Design the folding blade for the clockwise rotors (seen from above) of a spraying drone. Two blades make a rotor of 1,041 mm diameter with 343 mm pitch; we need 4,000 of this hand a year.

The blade turns by hand on an upright pivot 42 mm from the shaft and must swing at least 105° either way. The hub's plates are 16 mm apart there, less two 0.5 mm washers and 0.3 mm of play. The pivot runs in an aluminium eye that you build in: 20 mm across, 14.7 mm high, with a flange 42 mm across and 5 mm thick at mid-height, which has ten 4.5 mm holes on a 16 mm radius.

Each blade lifts 150 N at 4,100 rpm; hover is 3,000 rpm. Rain, pesticide, and up to 60 °C in the sun.

At this number the blade should come finished from a mould. PBT with 30 % glass keeps its stiffness when wet, which glass-filled nylon doesn't. The plastic flows round the eye's flange and through its ten holes, so it is locked in.

The root is a disc 48 mm across and 14.7 mm thick. At 4,100 rpm the blade pulls on it with an estimated 6.7 kN. The neck, 45 x 6 mm with rounded edges, has about 240 mm², so it carries some 28 MPa before bending. Where the neck meets the disc there is an inner corner above and below. Even with a radius of 0.5 mm the stress from the pull alone would nearly triple there, to some 80 MPa at full thrust, and a crack would throw the blade. Both corners are therefore rounded to 2.5 mm, which, reckoned as for a plain stepped bar, brings that peak below 50 MPa; bending still adds to it. The rounding runs out at the neck's side edges, which leave the disc at a shallow angle.

The aerofoil is solid, about 78 mm wide at its broadest, and stays 5.5 mm thick out to 360 mm radius for stiffness in torsion. Its thickest point lies well forward, which brings the mass forward too; both delay flutter. The margin is thin at 60 °C and must be proved by spinning.

The blade rises by 1°, so that its own pull takes up over half of the bending from lift.

The part in FreeCAD (millimetres):

```python
"""Blade CW."""

import math
import FreeCAD as App
import Part
from FreeCAD import Vector

SHOULDER_SCREW_L = 25  # shoulder length, +0.25 / 0
PROP_D, PROP_PITCH, PIVOT_R = 1041, 343, 42
HUB_TOP_T = 5
WASHER_T = 0.5
ROOT_R = 24
ROOT_FILLET = 2.5  # where the neck leaves the root's disc, above and below
PIVOT_SEAT, ROOT_PLAY, GATE_LAND = 4, 0.3, 0.35  # how deep the shoulder stands in the hub, and the play under the blade
EYE_D = 20
EYE_FLANGE = (42, 5)
EYE_KEYS, EYE_KEY_D, EYE_KEY_R = 10, 4.5, 16  # holes in the eye's flange
PRECONE = 1  # the blades rise by a degree, so that their pull takes over half of the bending
HUB_GAP = SHOULDER_SCREW_L - PIVOT_SEAT - HUB_TOP_T
ROOT_T = HUB_GAP - 2 * WASHER_T - ROOT_PLAY
BLADE_ROWS = [(48, 22, -22, 6, 0), (62, 22, -23, 6, 0), (80, 23, -30, 5.5, 0.25), (105, 24, -42, 5.5, 0.6), (140, 26, -51, 5.5, 0.9), (180, 27, -52, 5.5, 1),
              (230, 25, -44, 5.5, 1), (290, 22, -35, 5.5, 1), (360, 19, -27, 5.5, 1), (430, 16, -20, 5.2, 1), (490, 13, -15, 3.5, 1), (PROP_D / 2, 9, -10, 2, 1)]
FOIL_NOSE, FOIL_TRIM = 0.6, 0.2  # the aerofoil is thickest at a quarter of its chord, and has its mass centre at 40 %


def sin(degrees):
    return math.sin(math.radians(degrees))


def cos(degrees):
    return math.cos(math.radians(degrees))


def tan(degrees):
    return math.tan(math.radians(degrees))


def spline(points, first, last):
    """A cubic spline through points at the parameters 0, 1, 2..., with the given derivatives at its ends."""
    n = len(points) - 1
    start, stop = points[0] + first * (1 / 3), points[-1] - last * (1 / 3)
    # The inner poles solve a tridiagonal system
    inner = [p * 6 for p in points[1:-1]]
    inner[0] = inner[0] - start * 1.5
    inner[-1] = inner[-1] - stop * 1.5
    pivots = [3.5] + [4.0] * (n - 3) + [3.5]
    for k in range(1, n - 1):
        inner[k] = inner[k] - inner[k - 1] * (1 / pivots[k - 1])
        pivots[k] -= 1 / pivots[k - 1]
    inner[-1] = inner[-1] * (1 / pivots[-1])
    for k in range(n - 3, -1, -1):
        inner[k] = (inner[k] - inner[k + 1]) * (1 / pivots[k])
    curve = Part.BSplineCurve()
    curve.buildFromPolesMultsKnots([points[0], start, *inner, stop, points[-1]], [4] + [1] * (n - 1) + [4], [float(k) for k in range(n + 1)], False, 3)
    return curve.toShape()


def eased(rows, at, blend):
    """The row at a station: straight between the given rows, with each knee rounded over blend."""
    def straight(s):
        k = max(0, min(len(rows) - 2, sum(r[0] <= s for r in rows) - 1))
        return [a + (b - a) * (s - rows[k][0]) / (rows[k + 1][0] - rows[k][0]) for a, b in zip(rows[k], rows[k + 1])]
    return [sum(column) / 9 for column in zip(*(straight(at + blend * k / 4) for k in range(-4, 5)))]


def blade_stations():
    """Along the blade from its pivot: x, leading edge, trailing edge, thickness, slope of the chord and its height."""
    first, last = BLADE_ROWS[0][0], BLADE_ROWS[-1][0]
    rows = [eased(BLADE_ROWS, first + (last - first) * k / 30, 12) for k in range(31)]
    return [(r - PIVOT_R, lead, trail, thick, share * PROP_PITCH / (2 * math.pi * r), (r - first) * tan(PRECONE)) for r, lead, trail, thick, share in rows]


def eye_room():
    """What the eye keeps free of plastic."""
    r, flange, half = EYE_D / 2, EYE_FLANGE[0] / 2, EYE_FLANGE[1] / 2
    room = Part.makeCylinder(r, ROOT_T, Vector(0, 0, -ROOT_T / 2)).fuse(Part.makeCylinder(flange, 2 * half, Vector(0, 0, -half)))
    room = room.makeFillet(0.4, [e for e in room.Edges if abs(e.CenterOfMass.z + half) < 1e-3 and e.Length < 4 * EYE_D])
    angles = [360 * (k + 0.5) / EYE_KEYS for k in range(EYE_KEYS)]
    keys = [Part.makeCylinder(EYE_KEY_D / 2, 2 * half + 2, Vector(EYE_KEY_R * cos(a), EYE_KEY_R * sin(a), -half - 1)) for a in angles]
    return room.cut(keys)


hand = -1

sections = []
for x, lead, trail, thick, slope, rise in blade_stations():
    foil, skins = min(max(x - 30, 0) / 60, 1), []  # the neck's full section runs out into the aerofoil
    upper, fullness = 0.5 + 0.22 * foil, 0.4 + 0.25 * foil
    for share in (upper, upper - 1):
        points = []
        for turn in range(0, 181, 15):
            y = (lead + trail) / 2 + (lead - trail) / 2 * cos(turn)
            points.append(Vector(x, hand * y, rise + slope * y + share * thick * round(sin(turn), 6) ** fullness * (1 + foil * (FOIL_NOSE * cos(turn) - FOIL_TRIM))))
        ends = [Vector(0, 0, share * thick * sin(15) ** fullness * way) for way in (1.25 + 0.3 * foil, foil - 1.25)]
        if share < 0:  # the lower skin runs back to the leading edge
            points, ends = points[::-1], [ends[1] * -1, ends[0] * -1]
        skins.append(spline(points, *ends))
    sections.append(Part.Wire(skins))
blade = Part.makeLoft(sections, True, False, False, 8)

# The neck is filleted to a plain post, which is then cut short and lies just inside the drafted disc
wall, end = ROOT_R - 0.3, ROOT_T / 2 - 1
post = Part.makeCylinder(wall, ROOT_T, Vector(0, 0, -ROOT_T / 2)).rotated(Vector(0, 0, 0), Vector(0, 0, 1), 180)
part = blade.fuse(post)
part = part.makeFillet(ROOT_FILLET, [e for e in part.Edges if 1 < e.CenterOfMass.x < ROOT_R])
part = part.cut([Part.makeCylinder(ROOT_R, ROOT_T - end, Vector(0, 0, z)) for z in (end, -ROOT_T)])

disc = Part.makeCone(wall, ROOT_R, ROOT_T / 2, Vector(0, 0, -ROOT_T / 2)).fuse(Part.makeCone(ROOT_R, wall, ROOT_T / 2))
disc = disc.makeFillet(1, [e for e in disc.Edges if abs(e.CenterOfMass.z) > ROOT_T / 2 - 0.01])
part = part.fuse(disc.rotated(Vector(0, 0, 0), Vector(0, 0, 1), 180))
part = part.cut(eye_room())

# The gate's land is a flat on the disc
result = part.cut(Part.makeBox(2, 2 * ROOT_R, 2 * ROOT_R, Vector(GATE_LAND - ROOT_R - 2, -ROOT_R, -ROOT_R)))
Part.show(result)
```
